Two battery packs of 3 kg lie side by side on a drone's plywood tray, and something at each end must stop them sliding when 3 g pushes with 180 N. From the middle of the packs' end face, at the tray's top, in mm: the packs span x 10 to 102 on both sides, M3 threads sit in the tray at x ±62, 18 and 28 behind the face, and the stop must also fit 10 nearer or farther on the same threads, to balance the aircraft. Leads leave the packs 22 above the tray, a fuse holder fills x ±51 from 28 behind the face, and other equipment starts at 54. The yearly need is 80.

The stop has to be low, adjustable and light. Printed PA12 gives a wall, feet and gussets in one piece with no tooling.

- The wall is 170 mm long, 3 thick and 16 high, so it bears on both packs and stays under their leads. Its top edge is chamfered 1.5 mm to guide a pack in.
- Two feet stand at x ±62, close behind the middle of each pack, so the push goes nearly straight into them. They pass outside the fuse holder.
- Each foot has four holes 10 mm apart. The screws use the middle two; shifting by one hole moves the packs 10 mm. The feet reach 43 mm back, or 53 when shifted, short of the next equipment.
- Two 2 mm gussets per foot carry the wall and leave 10 mm between them for the screw heads.
- If the push came at the wall's top, one screw per foot would hold at most 90 × 16/15 = 96 N, with the chock shifted toward the packs.

CAD program (FreeCAD, mm):

```python
"""Battery chock. The packs bear on its face y = 0. Each foot is screwed to the tray twice."""

import FreeCAD as App
import Part
from FreeCAD import Vector

CHOCK, CHOCK_FOOT, CHOCK_X, CHOCK_HOLES, CHOCK_GUSSET = (170, 3, 16), (14, 43, 4), 62, (8, 18, 28, 38), 2  # a wall on two feet; the screws take the middle holes
M3 = 3.4


def grid(size, at=(0, 0)):
    """The four corners of a hole pattern."""
    return [(at[0] + i * size[0] / 2, at[1] + j * size[1] / 2) for i in (-1, 1) for j in (-1, 1)]


(length, wall, height), (width, reach, thick) = CHOCK, CHOCK_FOOT
chock = Part.makeBox(length, wall, height, Vector(-length / 2, 0, 0))
front_top = [e for e in chock.Edges if abs(e.CenterOfMass.y) < 1e-6 and abs(e.CenterOfMass.z - height) < 1e-6]
chock = chock.makeChamfer(1.5, front_top)

feet = [Part.makeBox(width, reach, thick, Vector(x - width / 2, 0, 0)) for x in (-CHOCK_X, CHOCK_X)]

gussets = []
for side, way in grid((2, 2)):
    x = side * CHOCK_X + way * (width - CHOCK_GUSSET) / 2 - CHOCK_GUSSET / 2
    profile = Part.makePolygon([
        Vector(x, wall, thick),
        Vector(x, CHOCK_HOLES[-1], thick),
        Vector(x, wall, height),
        Vector(x, wall, thick),
    ])
    gussets.append(Part.Face(profile).extrude(Vector(CHOCK_GUSSET, 0, 0)))

chock = chock.multiFuse(feet + gussets).removeSplitter()

holes = [
    Part.makeCylinder(M3 / 2, thick + 2, Vector(side * CHOCK_X, y, -1))
    for side in (-1, 1) for y in CHOCK_HOLES
]
chock = chock.cut(holes)

result = chock
Part.show(result)
```
